Seal the end of a carriage that runs in a steel trough; grease stays in, chips stay out. Four per module, 8,000 a year.

Datum: the end cap's outer face, y outward, x from the middle, z from the module's base (mm). The trough is 39 wide from z 6 to 19.5 and bevelled out to 44 at z 22, with corners of 2.29 radius. Its floor has four holes for mounting screws, 8 wide with 0.3 chamfers, at x ±12.5; the seal at each carriage's outer end runs over two of them. Each wall has two grooves of 1.56 radius, centred at x ±19, z 9.4 and 13.6, with a 1.2 slot behind each.

A steel plate, 0.6 thick, clamps the seal against the cap and stops at y 1.5 on posts: 4.5 thick at x ±11.5, z 18.5, and 5.4 thick at x ±10.5, z 11.3. The plate ends 1.8 short of walls and floor, and its top is at z 25. Wire ends of 0.6 pass through at x ±15.5, at the grooves' heights. An 8 mm screw turns at z 16, in a 10 mm hole in the plate.

Nitrile rubber stands the grease and can be pressed to this shape in one piece.

The clamped part is 1.7 thick. The posts stop the plate at 1.5, so it is squeezed by 0.2 and no more. Holes for posts and wires go straight through.

The lip is what seals. It follows the trough and dips into all four grooves, up to the frame's top; the slots behind the grooves and the bevels at the trough's mouth stay open. While the lip crosses a hole in the floor, it doesn't seal there; the chamfer lifts it out again. It is drawn 0.2 larger than the trough, so it is always bent a little. A straight edge would have to be squashed by that much. This lip slants forward at 45° across the 1.8 gap and is 0.8 thick, so it can bend. Its tip ends at y 2.5, 0.4 beyond the plate.

In the grooves the lip's lobes have a radius of 1.76 about x ±19, which gives a press of about 0.2 all round. Lobes that kept the grooves' 1.56 radius and were only moved 0.2 outward would press by about 0.06 at one edge of each groove, too little to count on in moulded rubber.

Round the screw a thin web, 0.9 thick, closes to 8.2 mm: 0.1 mm clear all round, so it doesn't drag.

The model, in build123d:

```python
"""Wiper. Its face on the end cap lies on y = 0; a long lip slants forward onto the frame's trough and raceways, and bends to them."""

import math
from build123d import *

DRILL_POINT = 118
FRAME_H = 22
FLOOR, TROUGH_W, TROUGH_R = 6, 39, 2.286
AXIS_Z = 16  # the screw's height
BALL_D = 3
ROW_X = 19
ROW_Z = 11.5
ROW_PITCH = 4.2
ROWS = [ROW_Z - ROW_PITCH / 2, ROW_Z + ROW_PITCH / 2]
RACE_R = 0.52 * BALL_D
HOOK_X = 15.5
HOOKS = [(side * HOOK_X, z) for side in (1, -1) for z in ROWS]
CAP_SCREWS = [(side * 11.5, 18.5) for side in (1, -1)]
BOSS_D = 4.5
POST_D = 5.4
WIPER_T = 1.7
WIPER_WEB = 0.9
WIPER_BORE = 8.2
LIP_T, LIP_SLANT, LIP_PRESS, LIP_LAND, LIP_ROOT, LOBE_ROOT_R = 0.8, 45, 0.2, 0.5, 1.3, 0.3
SHIELD_GAP = 1.8
SHIELD_TOP = 25
SHIELD_BORE = 10
SHIELD_R = 1
SHIELD_W, SHIELD_LOW = TROUGH_W - 2 * SHIELD_GAP, FLOOR + SHIELD_GAP
LIP_Y = (SHIELD_GAP + LIP_PRESS) / math.tan(math.radians(LIP_SLANT))
LIP_INNER_Y = LIP_Y + LIP_T / math.sin(math.radians(LIP_SLANT))
BUFFERS = [(side * 10.5, 11.3) for side in (1, -1)]
LOW = (Align.CENTER, Align.CENTER, Align.MIN)
FORE = (0, 1, 0)
AFT = (0, -1, 0)


def across(y):
    """The section plane at y: its own x and y are the module's x and z."""
    return Plane.XZ.offset(-y)


def at_y(y, spots):
    return [(x, y, z) for x, z in spots]


def point_length(d):
    return d / 2 / math.tan(math.radians(DRILL_POINT / 2))


def holes(mouths, way, *steps, lead=0.0, point=False):
    """Stepped holes from each mouth along way; steps are (diameter, depth), the widest first."""
    with Locations(*[Plane(origin=mouth, z_dir=way) for mouth in mouths]):
        for d, depth in steps:
            Cylinder(d / 2, depth, align=LOW, mode=Mode.SUBTRACT)
        if lead:
            Cone(steps[0][0] / 2 + lead, steps[0][0] / 2, lead, align=LOW, mode=Mode.SUBTRACT)
        if point:
            with Locations((0, 0, depth)):
                Cone(d / 2, 0, point_length(d), align=LOW, mode=Mode.SUBTRACT)


def trough(wider=0.0):
    """The section of the frame's hollow, carried on past its top."""
    with BuildSketch() as section:
        with Locations((0, FLOOR - wider)):
            RectangleRounded(TROUGH_W + 2 * wider, FRAME_H, TROUGH_R + wider, align=(Align.CENTER, Align.MIN))
    return section.sketch


def shield_outline():
    """Of the wiper plate, and of the part of the wiper that it clamps."""
    with BuildSketch() as outline:
        with Locations((0, SHIELD_LOW)):
            RectangleRounded(SHIELD_W, SHIELD_TOP - SHIELD_LOW, SHIELD_R, align=(Align.CENTER, Align.MIN))
    return outline.sketch


def lip_form(tip, root, land=0.0):
    """Trough and raceways, widened all round by the lip's press at y = tip, and narrowing at its slant back to y = root; it ends at the frame's top."""
    lobe_r = RACE_R + LIP_PRESS
    with BuildSketch() as lobes:
        with Locations(*[(side * (ROW_X - 1), z) for side in (1, -1) for z in ROWS]):
            SlotCenterToCenter(2, 2 * lobe_r)
    lobe_depth = (lobe_r - LOBE_ROOT_R) / math.tan(math.radians(LIP_SLANT))
    with BuildPart() as form:
        for outline, depth in ((trough(LIP_PRESS), tip - root), (lobes.sketch, lobe_depth)):
            extrude(across(tip) * outline, amount=depth, taper=LIP_SLANT)
            if land:
                extrude(across(tip) * outline, amount=-land)
        split(bisect_by=Plane.XY.offset(FRAME_H), keep=Keep.BOTTOM)
    return form.part


outside, inside = lip_form(LIP_Y, 0, LIP_LAND), lip_form(LIP_INNER_Y, LIP_ROOT)
with BuildPart() as wiper:
    add(outside)
    add(inside, mode=Mode.SUBTRACT)
    extrude(Plane.XZ * shield_outline(), amount=WIPER_T, dir=FORE)
    holes([(0, 0, AXIS_Z)], FORE, (WIPER_BORE, WIPER_T))
    holes([(0, WIPER_T, AXIS_Z)], AFT, (SHIELD_BORE, WIPER_T - WIPER_WEB))
    holes(at_y(0, CAP_SCREWS), FORE, (BOSS_D, WIPER_T))
    holes(at_y(0, BUFFERS), FORE, (POST_D, WIPER_T))
    with BuildSketch(Plane.XZ):
        with Locations(*[(x + math.copysign(0.2, x), z) for x, z in HOOKS]):
            SlotOverall(1.9, 1.3)
    extrude(amount=WIPER_T, dir=FORE, mode=Mode.SUBTRACT)

result = wiper.part
```
